A driven, steered wheel gets its torque through this shaft, which runs from the differential to a constant-velocity joint. Peak torque is 255 Nm, at about 47 rpm.

Everything is measured from the differential's centre.
- A cross pin of 8 mm radius lies at 0.
- The side gear's splined bore ends at 41 mm: 26 teeth, module 1.
- The differential's bore is 31 mm, out to 122 mm.
- Lip seals for a 30 mm shaft sit at 123 to 131 and 705 to 712 mm. The shaft slides in through both, gear end first.
- The joint's boot grips a 30 mm diameter from 719 to 726 mm.
- The joint's centre is at 767 mm. Its race is 26 mm wide, has the same splines, and has a groove for a 1.6 mm snap ring at 776 mm.

The order is for 120 a year.

Seals and boot all want 30 mm, so I start from heat-treated 30 mm bright bar in 42CrMo4 and turn only the ends. The long middle stays as drawn.

The shaft is 771 mm long and begins 2 mm clear of the cross pin. Both ends carry 26 splines of module 1, 28 mm over their tips, so the gear end passes the seal lips with about 1 mm to spare all round. Beside each spline the shaft drops to 23 mm, just under the 23.5 mm spline root, which gives the hob room to run out. That neck is the weakest place under full torque: 16 x 255,000 / (π x 23³) = 107 MPa in shear, low for this steel.

Under each seal a 20 mm long land is hardened and ground to 29.9 mm. A 2 mm groove, 21.2 mm across its floor, holds the snap ring that keeps the joint on.

The part in build123d (millimetres):

```python
"""Right front shaft. z = 0 is its gear end, 10 mm outward from the differential's centre, and z runs toward the wheel.
The faces, DIFF_X and KINGPIN_X count from the middle of the axle, 152 mm outward from the differential's centre."""

import math
from build123d import *

def sin(angle):
    return math.sin(math.radians(angle))


def cos(angle):
    return math.cos(math.radians(angle))


def broken(*corners):
    """A turned outline, (radius, z) from corner to corner; a third figure chamfers that corner."""
    points = []
    for k, (r, z, *edge) in enumerate(corners):
        for other in (corners[k - 1], corners[(k + 1) % len(corners)]) if edge else ():
            way = Vector(other[0] - r, other[1] - z).normalized() * edge[0]
            points.append((r + way.X, z + way.Y))
        if not edge:
            points.append((r, z))
    return points


SIDES = (-1, 1)
BACKLASH = 0.12
RIGHT_FACE = -20
LEFT_FACE = -238
DIFF_X = -152
SPLINE_TEETH = 26
SPLINE_MODULE = 1
SPLINE_L = 31
SPLINE_NECK = 23
SHAFT_D = 30
SHAFT_GAP = 10
SPLINE_TIP = SPLINE_MODULE * (SPLINE_TEETH + 2) / 2  # it passes the seals' lips with 1 to spare
LAND_D, LAND_L = 29.9, 20  # hardened and plunge ground under each seal, DIN 3760
SPIGOT_L = 10
SHAFT_SEAL = (56, 8)
YOKE_SEAL = (42, 7)
SHAFT_SEAL_AT = 1 - SPIGOT_L
CASE_FACES = {-1: -LEFT_FACE, 1: RIGHT_FACE}
SHAFT_STARTS = {side: side * DIFF_X + SHAFT_GAP for side in SIDES}
SPLINED_END = [(0, 0), (SPLINE_TIP, 0, 1.5), (SPLINE_TIP, SPLINE_L), (SPLINE_NECK / 2, SPLINE_L + 3.5), (SPLINE_NECK / 2, SPLINE_L + 16), (SHAFT_D / 2, SPLINE_L + 24)]


def seal_land(side, station, seal):
    """From and to, along a shaft, for a seal that begins at this station."""
    middle = station + seal[1] / 2 - SHAFT_STARTS[side]
    return middle - LAND_L / 2, middle + LAND_L / 2


KINGPIN_X = 615
KINGPIN_LEAN = 6
YOKE_T = 12
YOKE_REACH = 52
YOKE_SEAL_AT = KINGPIN_X - (YOKE_REACH + YOKE_T / 2) / cos(KINGPIN_LEAN) - YOKE_SEAL[1] / 2
RING_AT = 9
RING_GROOVE = 21.2
GROOVE_W = 2
JOINT_SPLINES, JOINT_NECK = (-19, 14), (-40, -33)  # from the joint's centre


def front_shaft_outline(side):
    shoulder, neck, start, end = (KINGPIN_X - SHAFT_STARTS[side] + z for z in (*JOINT_NECK, *JOINT_SPLINES))
    return broken(*SPLINED_END, (SHAFT_D / 2, shoulder), (SPLINE_NECK / 2, neck), (SPLINE_NECK / 2, start + 0.5), (SPLINE_TIP, start + 4), (SPLINE_TIP, end, 1.5), (0, end))


def front_lands(side):
    return seal_land(side, CASE_FACES[side] + SHAFT_SEAL_AT, SHAFT_SEAL), seal_land(side, YOKE_SEAL_AT, YOKE_SEAL)


def half_section(outline):
    with BuildSketch(Plane.XZ) as section:
        Polygon(*outline, align=None)
    return section.sketch


def flank(module, teeth, backlash, root, tip):
    """Points (radius, degrees from the tooth's middle) up a 20 degree involute flank."""
    pitch = module * teeth / 2
    base = pitch * cos(20)
    roll = lambda r: math.tan(angle := math.acos(min(base / r, 1))) - angle
    start = max(base, root)
    radii = [start + (tip - start) * f for f in (0, 0.1, 0.3, 0.6, 1)]
    return [(r, math.degrees((math.pi * module / 2 - backlash) / (2 * pitch) + roll(pitch) - roll(r))) for r in radii]


def tooth_edges(module, teeth, backlash, root, tip):
    """One tooth on +x, from root to root."""
    points = flank(module, teeth, backlash, root, tip)
    at = lambda point, side: Vector(point[0] * cos(point[1]), side * point[0] * sin(point[1]))
    rising, falling = [at(point, -1) for point in points], [at(point, 1) for point in points[::-1]]
    edges = [Edge.make_spline(rising), Edge.make_three_point_arc(rising[-1], (tip, 0), falling[0]), Edge.make_spline(falling)]
    if root < points[0][0]:
        edges = [Edge.make_line(at((root, points[0][1]), -1), rising[0]), *edges, Edge.make_line(falling[-1], at((root, points[0][1]), 1))]
    return edges


def gear_outline(module, teeth, backlash=BACKLASH, grown=0):
    root, tip = module * (teeth / 2 - 1.25) + grown, module * (teeth / 2 + 1) + grown
    tooth = tooth_edges(module, teeth, backlash, root, tip)
    tooth.append(Edge.make_three_point_arc(tooth[-1] @ 1, Vector(root, 0).rotate(Axis.Z, 180 / teeth), (tooth[0] @ 0).rotate(Axis.Z, 360 / teeth)))
    return Wire([edge.rotate(Axis.Z, 360 * k / teeth) for k in range(teeth) for edge in tooth])


def cut_teeth(module, teeth, z0, z1):
    gaps = Face(Wire.make_circle(module * (teeth / 2 + 2)), [gear_outline(module, teeth)])
    extrude(Pos(0, 0, z0) * gaps, z1 - z0, dir=(0, 0, 1), mode=Mode.SUBTRACT)


def groove(d, z0, z1):
    """Takes a shaft down to d."""
    revolve(half_section([(d / 2, z0), (d, z0), (d, z1), (d / 2, z1)]), Axis.Z, mode=Mode.SUBTRACT)


side = 1

centre = KINGPIN_X - SHAFT_STARTS[side]
with BuildPart() as shaft:
    revolve(half_section(front_shaft_outline(side)), Axis.Z)
    for land in front_lands(side):
        groove(LAND_D, *land)
    groove(RING_GROOVE, centre + RING_AT - GROOVE_W / 2, centre + RING_AT + GROOVE_W / 2)
    cut_teeth(SPLINE_MODULE, SPLINE_TEETH, 0, SPLINE_L + 4)
    cut_teeth(SPLINE_MODULE, SPLINE_TEETH, *[centre + z for z in JOINT_SPLINES])

result = shaft.part
```
